On each side of a robot, a pinion tilts a climbing track through a large gear on the front axle. Both need grease and protection from mud, and the pinion's shaft needs a bearing beside it. Distances out are from the hull's side.

- Gear: 120 mm over its tips, on the axle. Pinion: 51 mm over its tips, 82.5 mm behind it. Both lie from 35.5 to 43.5 mm out.
- Pinion shaft: 12 mm, turning slowly, with up to 1,150 N across it at the pinion. It leaves the hull through a 19 mm seal. Behind the seal it runs in a bush in the hull's wall, centred 6.5 mm inside the hull's side.
- A drive belt runs round all this, out to 43.5 mm. Its teeth come to 66.6 mm from the axle's centre, and its straight runs keep that height.
- The belt's pulley ends 33 mm out, with a 28 mm hub to 36 mm. Its flange is 144 mm in diameter.
- The next rotating part starts 46 mm out.
- The hull's wall is 8 mm thick and can be tapped.
- 60 pieces a year.

The walls have to fit between gear tips at 60 mm and belt teeth at 66.6 mm. I make the outside 65.5 mm in radius and the cavity 60.75 mm. That leaves 1.1 mm to the belt, 0.75 mm to the gear and a 4.75 mm rim, enough for seven M2 threads for a lid.

The floor is 1.5 mm thick and lies 0.5 mm from both the pulley and the gears. A 29.2 mm hole lets the pulley's hub through.

One post, 50 × 20 mm, reaches back 33.5 mm to the hull and clears the pulley's flange by 0.5 mm. It is bored 14 mm for a bronze bush 15 mm long, right beside the pinion. The pinion's middle overhangs the bush's by 12 mm, and the hull's bush lies 34 mm behind, so the load here grows to 1,150 × 46/34 = 1,556 N. The bush sees 1,556/(12 × 15) = 8.6 MPa, which oiled bronze bears at this slow turn. Two M5 screws, sunk deep in the post, straddle the shaft's seal.

Tray and post are milled from one block of 6061-T6, open side first, so the bush's bore and the cavity come from the same set-up.

The part in OpenSCAD (millimetres):

```openscad
/*
Gear guard.

Holds the climbing track's gears in grease, and bears the pinion's shaft next to the pinion. Its post stands on the hull.

The axle is at x = y = 0, with x to the rear and z outward. z = 0 is the floor's underside, 33.5 mm out from the hull's side. SIDE and GUARD_X count from the robot's middle.
*/

$fn = 96;
eps = 0.01;

SIDE = 118;
FLIPPER_MODULE = 1.5;
FLIPPER_TEETH = 78;
FLIPPER_PINION = 32;
CROSS_Y = FLIPPER_MODULE * (FLIPPER_TEETH + FLIPPER_PINION) / 2;
GUARD_X = 151.5;
GUARD_R = 65.5;
GUARD_END_R = 31;
GUARD_RIM = 4.75;
GUARD_H = 10.5;
GUARD_T = 1.5;
GUARD_BOLTS = [[CROSS_Y, -17], [CROSS_Y, 17]];
PITCH = 0.4;  // M2, ISO 261 coarse
CLEAR = 5.5;  // M5, ISO 273 medium
CAP_HEAD = 8.5;  // M5, ISO 4762

function polar(radius, degrees) = [radius * cos(degrees), radius * sin(degrees)];

// Holes down from the height at.
module drill(at, spots, diameter, depth) {
    for (spot = spots)
        translate([spot.x, spot.y, at - depth])
            cylinder(d = diameter, h = depth + eps);
}

// Through bores with a lead-in of 0.5 mm.
module seat(at, spots, diameter, depth) {
    drill(at, spots, diameter, depth + eps);
    for (spot = spots)
        translate([spot.x, spot.y, at - 0.5])
            cylinder(r1 = diameter / 2, r2 = diameter / 2 + 0.5 + eps, h = 0.5 + eps);
}

// Blind tapped holes, with the core drilled three pitches deeper.
module tap(at, spots, size, depth) {
    drill(at, spots, size - PITCH, depth + 3 * PITCH);
    drill(at, spots, size, depth);
}

// Clearance holes for ISO 4762 heads.
module counterbore(at, spots, sunk, depth) {
    drill(at, spots, CLEAR, depth + eps);
    drill(at, spots, CAP_HEAD + 0.5, sunk);
}

// The outline round two circles, the big one at the origin and the small one on +x.
module tapered_loop(big, small, length) {
    hull() {
        circle(big, $fn = 360);
        translate([length, 0]) circle(small, $fn = 360);
    }
}

// A slot along y.
module slot(length, width) {
    hull()
        for (y = [-1, 1] * (length - width) / 2)
            translate([0, y]) circle(d = width);
}

inset = GUARD_RIM / 2;
guard_screws = concat(
    [for (a = [70, 125, 180, 235, 290]) polar(GUARD_R - inset, a)],
    [for (a = [-55, 55]) [CROSS_Y, 0] + polar(GUARD_END_R - inset, a)]
);

module gear_guard() {
    difference() {
        union() {
            linear_extrude(GUARD_H)
                tapered_loop(GUARD_R, GUARD_END_R, CROSS_Y);
            translate([CROSS_Y, 0, SIDE - GUARD_X])
                linear_extrude(GUARD_X - SIDE + eps)
                    slot(50, 20);
        }
        translate([0, 0, GUARD_T])
            linear_extrude(GUARD_H - GUARD_T + eps)
                tapered_loop(GUARD_R - GUARD_RIM, GUARD_END_R - GUARD_RIM, CROSS_Y);
        drill(GUARD_T, [[0, 0]], 29.2, GUARD_T + eps);
        seat(GUARD_T, [[CROSS_Y, 0]], 14, GUARD_X + GUARD_T - SIDE);
        counterbore(GUARD_T, GUARD_BOLTS, GUARD_X + GUARD_T - SIDE - 8, GUARD_X + GUARD_T - SIDE);
        tap(GUARD_H, guard_screws, 2, 5.5);
    }
}

gear_guard();
```
